Five leads run lengthwise under the deck of a pipe crawler and must not hang into the debris below. We need a support for them at two places, so 80 pieces a year.

Take the deck's underside on the middle line as datum. Four leads of 7 mm lie 19 below it, at 8.2 and 16.4 to each side. One of 8 mm lies 16 below it, in the middle. The deck is 6 thick and has two M4 threads, 27 to each side. Nothing may hang more than 50 below the deck.

The load is the leads' weight and a tug by hand, say 50 N. It all gets wet and gritty, and the leads' jackets must not chafe.

The leads together are 40 wide and reach 22.5 below the deck. A U-shaped bridge with an opening of 44 x 23 holds them without squeezing.

I cut it from 8 mm acetal plate: it doesn't rust, and it is kind to the jackets. The profile needs no tool, and afterwards only the two long holes are drilled and the opening's edges rounded. The inner corners have a radius of 4. Gritty leads would chafe on square edges, so the opening's edges have a radius of 1 on both faces of the plate, along the floor and up both legs.

The legs are 10 wide, so a 4.5 hole leaves 2.75 of wall across the bridge and 1.75 through its thickness. The screws pass the full height of 30 and pull the legs straight against the deck, so the plastic is only pressed. M4 x 35 screws leave 5 mm of thread in the deck.

The floor is 7 thick. A tug of 50 N in the middle gives 50 x 44 / 4 = 550 N mm on a section of 8 x 7 with two rounded edges, about 9 MPa, which acetal bears easily.

CAD program (build123d, mm):

```python
"""Cable bridge."""

from build123d import *

DECK_Z = 190
DECK_T = 6
LEADS_Z = 165
BRIDGE_T = 8
BRIDGE_H = 30
BRIDGE_SPAN = 44
BRIDGE_SCREW_Y = 27
BRIDGE_EDGE_R = 1  # round the opening, so that the leads don't chafe
CLEAR = {2: 2.4, 2.5: 2.9, 3: 3.4, 4: 4.5, 5: 5.5, 6: 6.6, 8: 9, 10: 11}  # ISO 273 medium
DOWN = (Align.CENTER, Align.CENTER, Align.MAX)


def outline(*corners):
    """A face through corners (x, y) or (x, y, radius), listed anticlockwise."""
    with BuildSketch() as face:
        Polygon(*[c[:2] for c in corners], align=None)
        for x, y, *radius in corners:
            if radius and radius[0]:
                fillet(face.vertices().sort_by_distance((x, y, 0))[0], radius[0])
    return face.sketch


def facing(point, way, across=None):
    """A place whose z points along way."""
    return Location(Plane(origin=point, z_dir=way, x_dir=across))


def hole(d, depth):
    Cylinder(d / 2, depth, align=DOWN, mode=Mode.SUBTRACT)


def cable_bridge_blank():
    """It hangs from y = 0."""
    inside, outside, floor = BRIDGE_SPAN / 2, BRIDGE_SCREW_Y + 5, LEADS_Z - 4 - DECK_Z + DECK_T
    return outline((-outside, -BRIDGE_H, 1), (outside, -BRIDGE_H, 1), (outside, 0), (inside, 0), (inside, floor, 4), (-inside, floor, 4), (-inside, 0), (-outside, 0))


with BuildPart() as bridge:
    extrude(cable_bridge_blank(), BRIDGE_T)
    levels = bridge.edges().group_by(Axis.Z)  # the first and the last lie on the plate's faces
    fillet([e for e in levels[0] + levels[-1] if abs(e.center().X) < BRIDGE_SPAN / 2 + 1 and e.center().Y > 1 - BRIDGE_H], BRIDGE_EDGE_R)
    with Locations(*[facing((s * BRIDGE_SCREW_Y, 0, BRIDGE_T / 2), (0, 1, 0)) for s in (-1, 1)]):
        hole(CLEAR[4], BRIDGE_H)

result = bridge.part
```
